Background: a suction cup sits on a tilting head, and this arm carries the head above a clamp. The datum is the point where the tilt axis (x, level) crosses the clamp's axis (z, upright).

Requirements:
- The clamp has a 14 H7 bore and is 8 mm thick. The arm must slide at least 30 mm in it and turn freely until clamped.
- The head's body fills x = ±8.5 with a round underside of R 8.5. Its 9.96 mm trunnion sticks out to x = 16.8.
- A tube fitting seats on the trunnion's end and must not touch the arm.
- The head goes in from the side, tilts, and is locked by the arm at any angle with a hex key.
- The cup pulls with 11 N, and pushes sideways with 5.5 N, 40 mm from the tilt axis.
- Keep it light.
- 200 a year, four per tool.

A fork would need two bearings and a loose pin. One lug beside the head is enough: it is 8 thick, from x = 8.5 to 16.5, so the fitting stays 0.3 clear. The foot's top lies 9.5 below the axis, 1 mm under the head.

The lug's 10 H7 bore is slit downward, and a second cut frees one jaw from the foot; without it the foot would hold the jaw open. An M4 screw 9 below the axis closes it. At 1.2 N m it pulls 1.5 kN, which holds about 2 x 0.15 x 1,500 x 0.005 = 2.2 N m. The cup asks 5.5 x 0.04 = 0.22.

The shaft is 13.96 in diameter and 45 long, for about 37 mm of slide. A 10 mm bore leaves a 2 mm wall and saves 11 g. An R 1.2 blend joins it to the foot.

The shaft is turned on 6061-T6 flat bar, then foot and lug are milled and the piece is anodised.

The model, in build123d:

```python
"""Small arm."""

from types import SimpleNamespace as Sizes
from build123d import *

PROFILE = 25
ADAPTER_T = 10
FLANGE_T = 20
ISO_SINK_DEEP = 7
WRIST_SCREW_L = 16
M4 = Sizes(d=4, pitch=0.7, drill=3.3, clear=4.5, washer=0.8)
M5 = Sizes(d=5, pitch=0.8, drill=4.2, clear=5.5, washer=1, sink=10)
G18 = Sizes(d=9.73, pitch=0.907, drill=8.8)  # G1/8, ISO 228
G14 = Sizes(d=13.16, pitch=1.337, drill=11.8)  # G1/4, ISO 228
FIT, LEAD_IN = 0.04, 0.5  # a fit's clearance comes off the shaft
CROSS_T = 6
FLANGE_Z = WRIST_SCREW_L + ISO_SINK_DEEP - FLANGE_T
SPINE_Z = FLANGE_Z + FLANGE_T + ADAPTER_T + PROFILE / 2
CROSS_Z = SPINE_Z + PROFILE / 2
BAR_Z = CROSS_Z + CROSS_T + PROFILE / 2
FRONT = Sizes(name="Front bar", y=-175, length=310)
MIDDLE = Sizes(name="Middle bar", y=-26, length=425)
REAR = Sizes(name="Rear bar", y=190, length=440)
SMALL = Sizes(
    name="Small", side=1,  # its brackets lie on the bars
    width=20, thick=8, tail=82, bolt_y=11.5, bolt_l=20, screw=M4, screw_l=16, slots=10, slot_from=20, travel=55, bridge_w=10, bridge_t=2,
    shaft=14, shaft_l=45, root=1.2, lug_r=8.5, lug_t=8, foot=16, pinch_z=9, pinch_l=16,
    head_w=17, head_top=10, head_flat=13, tube_hex=10, hex=13, hex_h=6,
    cup=20, cup_h=23, fold=6.5, waist=11, neck=11, crest=0.7, pull=11,  # pull: N at -60 kPa, as sold
    shaft_bore=10, trunnion=10, tube_port=M5, tube_thread=4, tube_tap=6, way=4.2, orifice=2.5,  # inside arm and head
    cup_port=G18, stub=7, relief=(8.4, 1.5), spigot=5, barb=6.2, barb_l=2, suction=2.5, neck_l=4.5, tight=0.8, skin=1.6,  # inside nipple and cup
)
LARGE = Sizes(
    name="Large", side=-1,  # its brackets hang under the bars
    width=25, thick=10, tail=98, bolt_y=14.5, bolt_l=25, screw=M5, screw_l=20, slots=12.5, slot_from=25, travel=65, bridge_w=12, bridge_t=3,
    shaft=20, shaft_l=50, root=1.5, lug_r=12, lug_t=9, foot=19, pinch_z=13, pinch_l=20,
    head_w=23, head_top=14, head_flat=18, tube_hex=13, hex=17, hex_h=4.5,
    cup=32, cup_h=37.5, fold=10, waist=21, neck=18, crest=1.2, pull=27,
    shaft_bore=14, trunnion=14, tube_port=G18, tube_thread=6, tube_tap=8, way=5, orifice=4,  # inside arm and head
    cup_port=G14, stub=9, relief=(11.3, 2), spigot=8, barb=9.4, barb_l=3, suction=4, neck_l=7, tight=1.2, skin=2,  # inside nipple and cup
)
HEAD_GAP = 1
LUG_SLIT = 1
HEEL_R = 3
END_PLAY = 0.3
SEAL_T = 1
ARMS = [Sizes(name=name, size=size, bar=bar, x=x, reach=reach, height=height, turn=turn, tilt=tilt, swivel=swivel) for name, size, bar, x, reach, height, turn, tilt, swivel in (
    ("front left", SMALL, FRONT, -119, 26, 45, 156, 29, 15),
    ("front right", SMALL, FRONT, 119, 26, 44, 31, -30, 163),
    ("inner left", SMALL, REAR, -42, 35, 55, 83, -35, 208),
    ("inner right", SMALL, REAR, 42, 35, 55, 88, 23, -42),
    ("middle left", LARGE, MIDDLE, -185, 31, 26, 294, -19, 157),
    ("middle right", LARGE, MIDDLE, 185, 31, 23, 247, 31, -35),
    ("rear left", LARGE, REAR, -192, 35, 28, 114, 29, 17),
    ("rear right", LARGE, REAR, 192, 35, 28, 60, -30, 165),
)]
FITTING_REACH = 19
ELBOW_AXIS = 12.5
UP, DOWN = (Align.CENTER, Align.CENTER, Align.MIN), (Align.CENTER, Align.CENTER, Align.MAX)
FLIP = Rot(180, 0, 0)


def trunnion_end(s):
    return s.head_w / 2 + s.lug_t + END_PLAY


ELBOW_MOUTH = Location((FITTING_REACH, 0, ELBOW_AXIS), (0, 90, 0))
ALONG_X = Location(Plane.YZ)
for a in ARMS:
    s = a.size
    a.seat = Pos(a.x, a.bar.y, BAR_Z) * (Location() if s.side > 0 else FLIP) * Pos(0, 0, PROFILE / 2)  # on the bar's face
    a.bracket = a.seat * Pos(0, a.reach, s.thick / 2)
    a.bolt = a.bracket * Pos(-s.width / 2, s.bolt_y, 0) * Rot(0, -90, 0)
    a.pivot = Pos(a.x, a.bar.y + s.side * a.reach, BAR_Z + PROFILE / 2 + a.height) * Rot(0, 0, a.turn)
    a.pinch = a.pivot * Pos(s.head_w / 2 + s.lug_t / 2, s.lug_r, -s.pinch_z) * Rot(-90, 0, 0)
    a.head = a.pivot * Rot(a.tilt, 0, 0)
    a.nipple = a.head * Pos(0, 0, s.head_top + SEAL_T)
    a.cup = a.nipple * Pos(0, 0, s.hex_h)
    a.elbow = a.pivot * Pos(trunnion_end(s), 0, 0) * Rot(a.swivel, 0, 0) * ALONG_X
    a.mouth = a.elbow * ELBOW_MOUTH
SMALL.arms, LARGE.arms = ([a for a in ARMS if a.size is s] for s in (SMALL, LARGE))
s = SMALL

face, seat = s.head_w / 2, s.lug_r + HEAD_GAP
with BuildPart() as part:
    with BuildSketch(Plane.XY.offset(-s.foot)):  # foot
        Circle(s.lug_r)
        Rectangle(face + s.lug_t, 2 * s.lug_r, align=(Align.MIN, Align.CENTER))
    extrude(amount=s.foot - seat)
    with BuildSketch(Plane.YZ.offset(face)):  # lug
        Circle(s.lug_r)
        Rectangle(2 * s.lug_r, s.foot, align=(Align.CENTER, Align.MAX))
    extrude(amount=s.lug_t)
    fillet(part.edges().filter_by(Axis.Y).group_by(Axis.Z)[0].sort_by(Axis.X)[-1], HEEL_R)  # the foot's upper blends are milled square
    with Locations((0, 0, -s.foot)):
        Cylinder((s.shaft - FIT) / 2, s.shaft_l, align=DOWN)
    fillet(part.edges(Select.LAST).filter_by(GeomType.CIRCLE).sort_by(Axis.Z)[-1], s.root)
    chamfer(part.edges().group_by(Axis.Z)[0], 2 * LEAD_IN)
    Hole(s.shaft_bore / 2)
    with Locations(Plane.YZ):
        Hole(s.trunnion / 2)
    chamfer(part.edges(Select.LAST).filter_by(GeomType.CIRCLE).group_by(Axis.X)[0], LEAD_IN)  # on the side that the head comes from
    with Locations((face, 0, 0)):  # one slit opens the bore, the other frees the jaw from the foot
        Box(s.lug_t + 1, LUG_SLIT, s.foot, align=(Align.MIN, Align.CENTER, Align.MAX), mode=Mode.SUBTRACT)
    with Locations((face, -LUG_SLIT / 2, 0)):
        Box(LUG_SLIT, s.lug_r + 1, s.foot + s.root, align=(Align.MAX, Align.MIN, Align.MAX), mode=Mode.SUBTRACT)
    with Locations(Plane((face + s.lug_t / 2, 0, -s.pinch_z), z_dir=(0, 1, 0))):
        Cylinder(M4.clear / 2, s.lug_r, align=UP, mode=Mode.SUBTRACT)
        Cylinder(M4.d / 2, s.lug_r, align=DOWN, mode=Mode.SUBTRACT)

result = part.part
```
